- A spring-loaded arm lever must be held down while its wearer puts the support on or off. This part slides in front of a step on the lever and holds it.
- Datum: the lever's pivot, with y up. The part lies flat on a fixed head whose lower end is at y = -50.
- A 5 mm pin at y = -23 and a 5 mm stud at y = -36 guide it. A 10 mm washer under a hand knob presses on it at the stud.
- The lever's boss has a radius of 13, cut back to 9.5 beyond the step. When held, the step's face is upright, 3 behind the centre line.
- The lever's plate starts 1.1 off the head's face and is 4 thick.
- The lever pushes with 5.6 N m.
- Moved by a gloved finger, in dust. 600 a year.

At a mean radius of 11.6 mm, 5.6 N m becomes about 480 N on a small step, so this is a metal part. A flat 4 mm plate of 6061-T6 does it, cut by laser, tumbled and powder-coated. The slots are masked for the coating: 0.06 to 0.1 mm of powder on each side would take most or all of their 0.2 mm of play, and the bolt could jam.

The tooth is 6 wide, to match a step 3 off the centre line. Slid in, its tip stands at y = -10, half a millimetre clear of the cut-back boss. It overlaps the step by about 2.1 mm over 2.9 mm of thickness: 480 / 6.2 = 77 MPa. Drawn back 5 mm, it clears the full boss by 2.

Two slots, 5.2 wide and 5 longer than a round hole, set the travel and keep the bolt straight. The pin takes about 900 N, or 45 MPa on the slot's side. The body is 16 wide round the slots, and 33 MPa remain there in bending. A 24 mm wide grip reaches below the head in both positions.

CAD program (CadQuery, mm):

```python
"""Park bolt."""

import cadquery as cq

EDGE = 0.5  # radius of the tooth's corners, and its tip's gap to the cut-back boss
PLAY = 0.2  # the slots' width over the pin and the stud
PLATE_T = 4
HEAD_DOWN = 50
KNOB_AT = (0, -36)
PARK_PIN_AT = (0, -23)
PARK_PIN_D = 5
PARK_W, PARK_TOOTH_W, PARK_TOOTH_L, PARK_GRIP_W, PARK_GRIP_L, PARK_TRAVEL = 16, 6, 3.5, 24, 8, 5  # the bolt under the knob
PARK_RELIEF_R = 9.5


def park_bolt():
    """Drawn back, with the lever's pivot at the origin and the head's face at z = 0. Slid up with the arm down, its tooth stands before the step of the lever's plate and holds the lever for putting on and taking off."""
    tip = -PARK_RELIEF_R - EDGE - PARK_TRAVEL
    half = [(PARK_TOOTH_W / 2, tip), (PARK_TOOTH_W / 2, tip - PARK_TOOTH_L), (PARK_W / 2, tip - PARK_TOOTH_L), (PARK_W / 2, -HEAD_DOWN), (PARK_GRIP_W / 2, -HEAD_DOWN),
            (PARK_GRIP_W / 2, -HEAD_DOWN - PARK_GRIP_L)]
    return (
        cq.Workplane("XY")
        .polyline([*reversed(half), *[(-x, y) for x, y in half]])
        .close()
        .extrude(PLATE_T)
        .edges("|Z")
        .filter(lambda corner: abs(corner.Center().x) > PARK_TOOTH_W)
        .fillet(1.5)
        .edges("|Z")
        .filter(lambda corner: abs(corner.Center().x) < PARK_TOOTH_W)
        .fillet(EDGE)
        .pushPoints([(x, y - PARK_TRAVEL / 2) for x, y in (PARK_PIN_AT, KNOB_AT)])
        .slot2D(PARK_TRAVEL + PARK_PIN_D + PLAY, PARK_PIN_D + PLAY, 90)
        .cutBlind(PLATE_T)
    )


result = park_bolt()
```
